Turning on thirty 20 mm balls, this ring is both the outer race and the worm wheel of a slewing drive, 3,000 a year. Heights count from the drive's base: the balls run at 49 on a 222 mm circle round a 219 mm fixed ring, the housing floor lies at 28, and a top plate rests at 90, centred by a 240 mm pilot 15 mm deep, with a 290 x 3 O-ring round a 292 mm collar. The plate is held on a 270 mm circle by sixteen M16 screws from 11.25 degrees on, two M8 at 0 and 180, and an 8 mm dowel at 90; grease comes in from above at 202.5, through a 19 mm hole in the plate. A single-start hourglass worm (normal module 5, 20 degrees, 5.2 degree helix, 61:1) lies 174 mm from the axis at height 54 and must hold 38.7 kN m, with at most 0.2 degrees of play; axial load reaches 338 kN.

Race, teeth and threads share one ring because a bolted-on wheel would add a joint in the path of 38.7 kN m. It is forged in 42CrMo4, machined and hobbed; raceway and tooth flanks are induction hardened, and the raceway is ground.

There are 61 helical teeth, 47 mm wide. They are stubbed to 307 mm over the tips, with roots at 292.8 mm, so that the worm keeps a thick core. Thinning them by 0.3 mm gives 0.11 degrees of play.

The M16 threads come within 3.4 mm of the tooth roots. They are therefore only 25 mm deep, and the full diameter of the drilling ends 8 mm above the worm's axis, so these sixteen holes stop above the band where the worm bears.

The two M8 holes go right through, to hold the ring during milling, and are tapped from below for screw plugs. A well 16 mm wide and 8 mm deep in the top face takes the nipple and the grease gun's coupler. The nipple's head stands 2.5 mm above that face, in the plate's hole.

The model, in FreeCAD:

```python
"""Gear ring."""

import math
import FreeCAD as App
import Part
from FreeCAD import Vector

LEAD_IN = 1
EDGE = 0.5
RAMP, RAMP_ANGLE = 2, 20  # lead-in for an O-ring, ISO 3601-2
RAMP_RISE = RAMP * math.tan(math.radians(RAMP_ANGLE))
TAP_DRILL = {6: 5, 8: 6.8, 10: 8.5, 12: 10.2, 16: 14}
DRILL_POINT = 118
PIN_SEAT = 7.98
MODULE, TEETH, PRESSURE_ANGLE, HELIX, SHIFT, BACKLASH = 5, 61, 20, 5.2, -0.1, 0.3
TOOTH_PITCH = 360 / TEETH
WHEEL_R = TEETH * MODULE / (2 * math.cos(math.radians(HELIX)))
WHEEL_ROOT_R = WHEEL_R + (SHIFT - 1.25) * MODULE
WHEEL_TIP_D = 307
RACE_D = 222
BALL_D = 20
RACE_Z = 49
GROOVE_R, BALL_PLAY, CONTACT_ANGLE, RING_GAP = 10.4, 0.02, 45, 3  # gothic arch
OUTER_BORE = RACE_D + RING_GAP
BOLT = 16
BOLTS = 16
OUTPUT_CIRCLE = 270
BOLT_PITCH = 360 / BOLTS
BOLT_SINK = 17.6
OUTPUT_ANGLES = [(k + 0.5) * BOLT_PITCH for k in range(BOLTS)]
GEAR_BOTTOM, TEETH_TOP, GEAR_TOP = 31, 78, 90
COLLAR_D = 292
BLANKING_TAPPED = 10
BLANKING_DRILLED = 12
OUTPUT_THREAD, OUTPUT_DRILLED = 25, 28  # the full diameter ends 8 above the worm's axis and the drill point 3.8, both above the band where the worm bears
PLATE_PILOT_D, PLATE_PILOT_DEPTH = 240, 16
PLATE_SCREW_ANGLES, ACCESS_ANGLE = (0, 180), 9 * BOLT_PITCH
PLATE_SCREW_THREAD = 24
PLATE_DOWEL_ANGLE, DOWEL_HOLE = 90, 11
GREASE_D = 4
NIPPLE_D = 8
NIPPLE_CORE = 7
NIPPLE_TAPPED = 8
NIPPLE_DRILLED = 10
WELL_D, WELL_Z = 16, 82  # the gear ring's nipple stands in a well that takes the gun's coupler
ORIGIN, X, Y, Z = Vector(0, 0, 0), Vector(1, 0, 0), Vector(0, 1, 0), Vector(0, 0, 1)


def polar(r, angle, z=0):
    return Vector(r * math.cos(math.radians(angle)), r * math.sin(math.radians(angle)), z)


def on_circle(d, angles, z=0):
    return [polar(d / 2, a, z) for a in angles]


def section(corners):
    """Half section through corners (r, z)."""
    points = [Vector(r, 0, z) for r, z in corners]
    return Part.Face(Part.makePolygon(points + points[:1]))


def drilled(d, depth, core=None, thread=None, sink=None):
    """A blind hole down from z = 0 with its drill point; a tapped one has its core below the thread."""
    r = (core or d) / 2
    mouth = [(sink / 2, 0), (d / 2, (d - sink) / 2)] if sink else [(d / 2, 0)]
    tapped = [(d / 2, -thread), (r, -thread)] if thread else []
    profile = section([(0, 0), *mouth, *tapped, (r, -depth), (0, -depth - r / math.tan(math.radians(DRILL_POINT / 2)))])
    return profile.revolve(ORIGIN, Z, 360)


def nipple_hole():
    return drilled(NIPPLE_D, NIPPLE_DRILLED, NIPPLE_CORE, NIPPLE_TAPPED)


ARCH = GROOVE_R - BALL_D / 2 - BALL_PLAY  # how far each flank's centre lies from the ball's


def raceway():
    """Section of the ball track: four arcs that touch the ball at the contact angle."""
    flank = polar(ARCH, CONTACT_ANGLE)
    dr, dz = flank.x, flank.y
    wide, high = math.sqrt(GROOVE_R**2 - dz**2) - dr, math.sqrt(GROOVE_R**2 - dr**2) - dz
    centre = Vector(RACE_D / 2, 0, RACE_Z)
    corners = [centre + Vector(r, 0, z) for r, z in ((wide, 0), (0, high), (-wide, 0), (0, -high))]
    touch = polar(GROOVE_R - ARCH, CONTACT_ANGLE)
    middles = [centre + Vector(r * touch.x, 0, z * touch.y) for r, z in ((1, 1), (-1, 1), (-1, -1), (1, -1))]
    arcs = [Part.Arc(a, m, b).toShape() for a, m, b in zip(corners, middles, corners[1:] + corners[:1])]
    return Part.Face(Part.Wire(arcs))


TWIST = math.degrees(math.tan(math.radians(HELIX)) / WHEEL_R)  # of the wheel's teeth, degrees a mm


def half_tooth(r):
    """Half the angle that an involute tooth of the wheel spans at radius r."""
    across = math.atan(math.tan(math.radians(PRESSURE_ANGLE)) / math.cos(math.radians(HELIX)))
    thick = math.pi * WHEEL_R / TEETH + 2 * SHIFT * MODULE * math.tan(across) - BACKLASH
    slope = math.acos(WHEEL_R * math.cos(across) / r)
    return math.degrees(thick / (2 * WHEEL_R) + math.tan(across) - across - math.tan(slope) + slope)


def spline(points):
    curve = Part.BSplineCurve()
    curve.interpolate(points)
    return curve.toShape()


def wheel_outline():
    """Transverse section of the teeth, with a tooth on +x."""
    root, tip, z = WHEEL_ROOT_R, WHEEL_TIP_D / 2, GEAR_BOTTOM
    radii, pitch = [root + (tip - root) * k / 4 for k in range(5)], TOOTH_PITCH
    at_root, at_tip = half_tooth(root), half_tooth(tip)
    edges = []
    for a in (k * pitch for k in range(TEETH)):
        edges += [
            spline([polar(r, a - half_tooth(r), z) for r in radii]),
            Part.Arc(polar(tip, a - at_tip, z), polar(tip, a, z), polar(tip, a + at_tip, z)).toShape(),
            spline([polar(r, a + half_tooth(r), z) for r in reversed(radii)]),
            Part.Arc(polar(root, a + at_root, z), polar(root, a + pitch / 2, z), polar(root, a + pitch - at_root, z)).toShape(),
        ]
    return Part.Wire(edges)


def wheel(width):
    """The toothed blank, its outline twisted along the slew axis."""
    spine = Part.Wire(Part.makeLine(Vector(0, 0, GEAR_BOTTOM), Vector(0, 0, GEAR_BOTTOM + width)))
    helix = Part.makeHelix(360 / TWIST, width, WHEEL_R)
    helix.translate(Vector(0, 0, GEAR_BOTTOM))
    sweep = Part.BRepOffsetAPI.MakePipeShell(spine)
    sweep.setAuxiliarySpine(helix, True, 0)
    sweep.add(wheel_outline())
    sweep.build()
    sweep.makeSolid()
    return sweep.shape()


width, bore, pilot, collar, floor = TEETH_TOP - GEAR_BOTTOM, OUTER_BORE / 2, PLATE_PILOT_D / 2, COLLAR_D / 2, GEAR_TOP - PLATE_PILOT_DEPTH
ring = wheel(width)
# collar for the O-ring that keeps water in the bolt holes from the gears
ring = ring.fuse(section([(0, TEETH_TOP), (collar, TEETH_TOP), (collar, GEAR_TOP - RAMP), (collar - RAMP_RISE, GEAR_TOP), (0, GEAR_TOP)]).revolve(ORIGIN, Z, 360))
ring = ring.removeSplitter()
ring = ring.cut(section([(0, 0), (bore, 0), (bore, floor - LEAD_IN), (bore + LEAD_IN, floor), (pilot, floor),
                         (pilot, GEAR_TOP - EDGE), (pilot + 2 * EDGE, GEAR_TOP + EDGE), (0, GEAR_TOP + EDGE)]).revolve(ORIGIN, Z, 360))
ring = ring.cut(raceway().revolve(ORIGIN, Z, 360))

output_hole = drilled(BOLT, OUTPUT_DRILLED, TAP_DRILL[BOLT], OUTPUT_THREAD, BOLT_SINK)
ring = ring.cut([output_hole.translated(p) for p in on_circle(OUTPUT_CIRCLE, OUTPUT_ANGLES, GEAR_TOP)])
plate_hole = drilled(8, 2 * width, TAP_DRILL[8], PLATE_SCREW_THREAD)
ring = ring.cut([plate_hole.translated(p) for p in on_circle(OUTPUT_CIRCLE, PLATE_SCREW_ANGLES, GEAR_TOP)])
# these two go through, to hold the ring on the mill, and are plugged from below
plug_hole = drilled(NIPPLE_D, BLANKING_DRILLED, NIPPLE_CORE, BLANKING_TAPPED).rotated(ORIGIN, X, 180)
ring = ring.cut([plug_hole.translated(p) for p in on_circle(OUTPUT_CIRCLE, PLATE_SCREW_ANGLES, GEAR_BOTTOM)])
ring = ring.cut(drilled(PIN_SEAT, DOWEL_HOLE).translated(polar(OUTPUT_CIRCLE / 2, PLATE_DOWEL_ANGLE, GEAR_TOP)))

# grease way from the top face to the raceway
well = polar(OUTPUT_CIRCLE / 2, ACCESS_ANGLE, WELL_Z)
ring = ring.cut(Part.makeCylinder(WELL_D / 2, GEAR_TOP - WELL_Z, well))
ring = ring.cut(nipple_hole().translated(well))
ring = ring.cut(drilled(GREASE_D, WELL_Z - RACE_Z + GREASE_D).translated(well))
cross_hole = drilled(GREASE_D, OUTPUT_CIRCLE / 2 - bore + GREASE_D / 2).rotated(ORIGIN, Y, -90)
ring = ring.cut(cross_hole.translated(Vector(bore, 0, RACE_Z)).rotated(ORIGIN, Z, ACCESS_ANGLE))

result = ring
Part.show(result)
```
